- Job: hold the outer ring of a motor's front bearing against its shoulder.
- The ring is 35 mm outside and stands 0.15 mm proud of the shield round it. That ring face is the datum.
- The shield has three M2.5 threads, 21 mm from the axis, at 30°, 150° and 270°.
- The inner ring, up to 21.4 mm across, and a 19 mm shaft collar turn inside at up to 5000 rpm. The part is slipped over that collar before the bearing goes on.
- The stator's end begins 3.2 mm behind the datum. Everything, screw heads included, must stay short of it and within a 53 mm bore.
- Load: up to 68 N rearward from the shaft.
- Dry, about 100 °C; 50,000 a year.

A flat plate does this job, so it is blanked from 2 mm DC01 strip, countersunk and zinc plated.

The 31 mm hole leaves a 2 mm band on the 35 mm ring and stays well clear of the inner ring and collar. The body is 41 mm across. Only three ears of 3.6 mm radius reach out to the screws, blended in with 3 mm radii, and they end 24.6 mm from the axis, inside the 53 mm bore.

Height decides the screws. A cap head of 2.5 mm on a 2 mm plate would stand 4.5 mm high, where there are 3.2. Countersunk heads lie flush and leave 1.2 mm to the stator. Their sinks are 1.4 mm deep, so 0.6 mm of straight hole remains below.

As the bearing ring stands proud, tightening the screws pulls the plate onto the ring first. The 68 N is then shared by three screws, about 23 N each.

The model, in build123d:

```python
"""Bearing retainer."""

from math import cos, radians, sin
from build123d import *

CLEAR = {2: 2.4, 2.5: 2.9, 3: 3.4}
SEAL_SCREW_R = 21
RETAINER_SCREWS = (30, 150, 270)
COUNTERSINK_D = 5.7
RETAINER_T, RETAINER_ID, RETAINER_D, RETAINER_EAR_R = 2, 31, 41, 3.6


def polar(r, angle):
    return r * cos(radians(angle)), r * sin(radians(angle))


def around(r, angles):
    """Places on a circle, each turned to face outward."""
    return Locations(*[Location(polar(r, a), a) for a in angles])


def retainer_outline():
    with BuildSketch() as outline:
        Circle(RETAINER_D / 2)
        with around(SEAL_SCREW_R, RETAINER_SCREWS):
            Circle(RETAINER_EAR_R)
        fillet(outline.vertices().filter_by(lambda v: abs(v.Y) > 1), 3)
    return outline.sketch


with BuildPart() as retainer:
    extrude(retainer_outline(), amount=RETAINER_T)
    Hole(RETAINER_ID / 2)
    with Locations((0, 0, RETAINER_T)), around(SEAL_SCREW_R, RETAINER_SCREWS):
        CounterSinkHole(CLEAR[2.5] / 2, COUNTERSINK_D / 2, counter_sink_angle=90)

result = retainer.part
```
